- Job: the left blade of a two-arm shear that cuts 250 mm softwood near stony ground. The driver changes it in the forest.
- Datum: the arm's pivot axis; x runs outward along the arm, y forward. The blade lies under the arm's flat floor.
- Cutting edge: straight, from (-51, 335) to (151, 645).
- Nine tapped M12 holes in the floor: x = 130, 186, 242, 298 and 354 at y = 240; the first four x again at y = 140.
- A 12 mm high bar under the floor backs the blade, with its face from (414, 291) to (350, 123).
- The opposite blade's edge runs 8 mm below the floor's underside and passes up to 7.5 mm beyond this one. The edges mustn't touch.
- With the shear shut, the frame's sole stands close behind the heel of the edge, at the blade's height: a corner of 15 mm radius about (-13, 286). The blade mustn't touch it.
- Load: 95 kN square to the edge.
- 60 a year.

Stones blunt and chip an edge, so I use 450 HB wear plate, 12 mm thick like the bar behind it. The back edge rests on 180 mm of that bar, whose face stands 12° off the cutting edge: 95,000 × cos 12° / (180 × 12) = 43 MPa. The screws hold the blade up and, friction aside, take the 95 × sin 12° = 20 kN that pushes it along the bar. That is 2.2 kN each, which is little for an M12. Their heads are countersunk into the underside, where they can't catch on stumps.

The outline is cut from plate, then drilled, countersunk and bevelled on both faces to a 30° wedge. The edge lies 8 mm above the underside, which is 4 mm below the floor. That leaves room for the other blade to pass underneath.

In front the blade narrows to a beak that runs out to the tip of the edge. It slips between stems and still cuts over the full 370 mm. Behind the heel the blade clears the sole by only 1.2 mm with the shear fully shut. Cutting and welding can scatter by as much, so the blade might touch: BLADE_THROAT must move from (50, -260) to (54, -265), which widens the gap to 4 mm and leaves the edge and the screws where they are.

The model, in build123d:

```python
"""Blade left. The sizes are the right blade's, with y to the rear; the last step mirrors it, so that y runs forward. z = 0 is the underside."""

import math
from build123d import *

WALL = 8
PLATE = 12
SHEAR_X = 222
SHEAR_Y = 358
BEAM_SHUT = -33
BOX_CORNER = (432, -290)
BOX_END_ANGLE = 111
BLADE_OVERLAP, BLADE_TIP_Y, BLADE_HEEL_Y, WEDGE = 6, -265, 105, 30  # the edges with the shear shut; they reach a second stem in front of the bunch
EDGE_Z = (4, 8)  # the right edge passes under the left one; their bevels would meet at an overlap of 15
BEAK_W, BEAK_ROOT, BEAK_R = 30, (125, -180), 150  # the blade's front runs out to the tip of its edge
BLADE_BACK_Y, BLADE_THROAT, BLADE_ROOT_X, BLADE_SIDE, BLADE_R = -108, (50, -260), 85, 290, 30
BLADE_M, BLADE_PITCH, BLADE_FIRST = 12, 56, 130  # ISO 10642 screws
BLADE_ROWS = ((-240, 5), (-140, 4))  # y and number of screws
BACKING_W = 25
SUNK_HEAD = 2.24  # ISO 10642 head, in diameters
CLEARANCE = {4: 4.5, 5: 5.5, 6: 6.6, 8: 9, 10: 11, 12: 13.5, 16: 17.5}  # ISO 273 medium


def polar(length, angle, start=(0, 0)):
    return start[0] + length * math.cos(math.radians(angle)), start[1] + length * math.sin(math.radians(angle))


def turned(point, angle):
    return polar(point[1], angle + 90, polar(point[0], angle))


def on_shear_arm(x, y):
    """Where a point of the head lies on the right arm, with the shear shut."""
    return turned((x - SHEAR_X, y - SHEAR_Y), -BEAM_SHUT)


BLADE_SCREWS = [(BLADE_FIRST + k * BLADE_PITCH, y) for y, count in BLADE_ROWS for k in range(count)]
BLADE_EDGE = [on_shear_arm(-BLADE_OVERLAP / 2, y) for y in (BLADE_HEEL_Y, BLADE_TIP_Y)]


def box_side(along, out):
    """A point of the shear arm, measured along its end wall from the corner and out from the wall's inner face."""
    return polar(out, BOX_END_ANGLE - 90, polar(along, BOX_END_ANGLE, BOX_CORNER))


def along_side(y, out):
    """How far along the end wall a line at that distance from it reaches y."""
    return (y - box_side(0, out)[1]) / math.sin(math.radians(BOX_END_ANGLE))


def shape(*corners, plane=Plane.XY):
    """A polygon; a corner given as (x, y, r) is rounded."""
    with BuildSketch(plane) as sketch:
        with BuildLine():
            Polyline(*(corner[:2] for corner in corners), close=True)
        make_face()
        for x, y, r in (corner for corner in corners if len(corner) == 3):
            fillet(sketch.vertices().sort_by_distance((x, y, 0))[0], r)
    return sketch.sketch


def plate(sketch, thick):
    extrude(sketch, thick, dir=(0, 0, 1))


def blade_outline():
    back = along_side(BLADE_BACK_Y, WALL - BACKING_W)
    beak = (*on_shear_arm(BEAK_W, BLADE_TIP_Y), BLADE_R), (*on_shear_arm(*BEAK_ROOT), BEAK_R)
    return shape(*BLADE_EDGE, *beak, (*box_side(back - BLADE_SIDE, WALL - BACKING_W), BLADE_R), (*box_side(back, WALL - BACKING_W), 10),
                 (BLADE_ROOT_X, BLADE_BACK_Y, BLADE_R), (*BLADE_THROAT, BLADE_R))


def blade_piece(edge_z):
    with BuildPart() as blade:
        plate(blade_outline(), PLATE)
        edge = Vector(*BLADE_EDGE[1]) - Vector(*BLADE_EDGE[0])
        across = Plane(Vector(*BLADE_EDGE[0], edge_z), Vector(0, 0, 1).cross(edge), edge)
        bevel = PLATE / math.tan(math.radians(WEDGE / 2))
        extrude(shape((0, 0), (bevel, PLATE), (-bevel, PLATE), (-bevel, -PLATE), (bevel, -PLATE), plane=across), 2 * edge.length, both=True, mode=Mode.SUBTRACT)
        with Locations(*[Location((x, y, 0), (180, 0, 0)) for x, y in BLADE_SCREWS]):
            CounterSinkHole(CLEARANCE[BLADE_M] / 2, SUNK_HEAD * BLADE_M / 2, counter_sink_angle=90)
    return blade.part


with BuildPart() as blade:
    mirror(blade_piece(EDGE_Z[1]), Plane.XZ)

result = blade.part
```
